Inside a small car's differential, one loose bevel gear links the two side gears and lets the rear wheels turn at different speeds in bends; 100,000 a year are needed. Measured from the point where all the axes meet, the side gears have 12 teeth of module 1 at 20 degrees, lie at right angles to this gear's axis and reach from 4.1 to 7.3 mm, while a fixed 3 mm PA6 peg on this gear's axis reaches inward from the cage's flat wall at 7.5 mm to 4.5 mm. The gear is put in through a window 14 mm wide, runs dry, and passes up to 0.076 N m to each side gear.

Equal wheel torque needs equal side gears, and 12 teeth here as well give 45 degree cones and a piece small enough for the window: 13 mm at most.

The gear reaches from 4.1 to 7.3 mm from the apex. That matches the side gears' faces and leaves 0.2 mm to the cage wall, which takes the thrust. The back is a cone, where extra teeth would find no mate.

The bore is 3.2 mm, 0.2 mm over the peg, so it turns freely and drops on easily. Around it, 1.5 mm of wall remains at the roots of the small end.

At a mean radius of 5.1 mm each mesh carries 0.076 N m / 5.1 mm = 15 N. Over 2.8 mm of tooth that is about 25 MPa, which acetal bears. It also slides dry on the PA6 peg.

It is injection moulded without slides. The teeth lie in one plate, and the parting follows the back cone.

The part in build123d (millimetres):

```python
"""Spider gear."""

import math
from build123d import *

M = 8
PLAY = 0.2
BEVEL_TEETH = 12
BEVEL_TOE = 4.1
BEVEL_BACK = 7.3
PEG_D = 3
BACKLASH = 0.2
SIDES = (-1, 1)


def discs(d, spots=((0, 0),)):
    with BuildSketch() as s:
        with Locations(*spots):
            Circle(d / 2)
    return s.sketch


def polygon(points, r=0):
    with BuildSketch() as s:
        with BuildLine():
            Polyline(*points, close=True)
        make_face()
        if r:
            fillet(s.vertices(), r)
    return s.sketch if s.face().normal_at().Z > 0 else Sketch([-s.face()])


def polar(r, degrees):
    return (r * math.cos(math.radians(degrees)), r * math.sin(math.radians(degrees)))


def pad(outline, z0, z1, draft=0, plane=Plane.XY, mode=Mode.ADD):
    """Extrudes the outline from height z0 to z1; with draft it narrows toward z1."""
    solid = extrude(outline, abs(z1 - z0), taper=draft, mode=Mode.PRIVATE)
    solid = plane.offset(z0).location * (solid if z1 > z0 else solid.mirror(Plane.XY))
    if mode != Mode.PRIVATE:
        add(solid, mode=mode)
    return solid


def pocket(outline, z0, z1, draft=0, plane=Plane.XY):
    pad(outline, z0, z1, draft, plane, Mode.SUBTRACT)


def turned(profile, places=(Location(),), mode=Mode.ADD):
    """Revolves (radius, height) points, or a sketch of them, about z at each place."""
    sketch = profile if isinstance(profile, Sketch) else polygon(profile)
    solid = revolve(Plane.XZ * sketch, Axis.Z, mode=Mode.PRIVATE)
    add([place * solid for place in places], mode=mode)


def toothed(teeth, flank):
    """A gear's outline, one tooth on +x. flank: (radius, half angle) at the root, then at three points of the involute."""
    edges = []
    for k in range(teeth):
        mid = 360 * k / teeth
        up, down = ([polar(r, mid + way * a) for r, a in flank] for way in SIDES)
        radial = flank[1][0] > flank[0][0]
        edges += ([Edge.make_line(*up[:2])] if radial else []) + [Edge.make_three_point_arc(*up[1:]), Edge.make_line(up[-1], down[-1])]
        edges += [Edge.make_three_point_arc(*down[:0:-1])] + ([Edge.make_line(down[1], down[0])] if radial else [])
        edges.append(Edge.make_line(down[0], polar(flank[0][0], mid + 360 / teeth - flank[0][1])))
    return Sketch([Face(Wire(edges))])


def bevel_section(teeth, mate, height):
    """The section of a module 1 bevel gear at this height over its apex."""
    cone, distance = math.atan2(teeth, mate), math.hypot(teeth, mate) / 2
    base = math.asin(math.sin(cone) * math.cos(math.radians(20)))
    root, tip = cone - math.atan(1.2 / distance), cone + math.atan(0.9 / distance)

    def involute(angle):
        roll = math.acos(min(math.cos(angle) / math.cos(base), 1))
        return roll / math.sin(base) - math.atan(math.tan(roll) / math.sin(base))

    def half(angle):
        return math.degrees(math.pi / 2 / teeth - BACKLASH / 2 / teeth + involute(cone) - involute(angle))

    foot = max(base, root)
    return toothed(teeth, [(height * math.tan(a), half(a)) for a in (root, foot, (foot + tip) / 2, tip)])


def bevel_teeth(teeth, mate, toe, heel):
    loft([Pos(0, 0, h) * bevel_section(teeth, mate, h) for h in (toe, heel)], ruled=True)


BEVEL_BLANK = [(0, BEVEL_TOE), (6.5, BEVEL_TOE), (6.5, 5.6), (5, BEVEL_BACK), (0, BEVEL_BACK)]


def small_bevel():
    with BuildPart() as part:
        bevel_teeth(BEVEL_TEETH, BEVEL_TEETH, BEVEL_TOE, BEVEL_BACK)
        turned(BEVEL_BLANK, mode=Mode.INTERSECT)
    return part.part


with BuildPart() as part:
    add(small_bevel())
    pocket(discs(PEG_D + PLAY), 0, M)

result = part.part
```
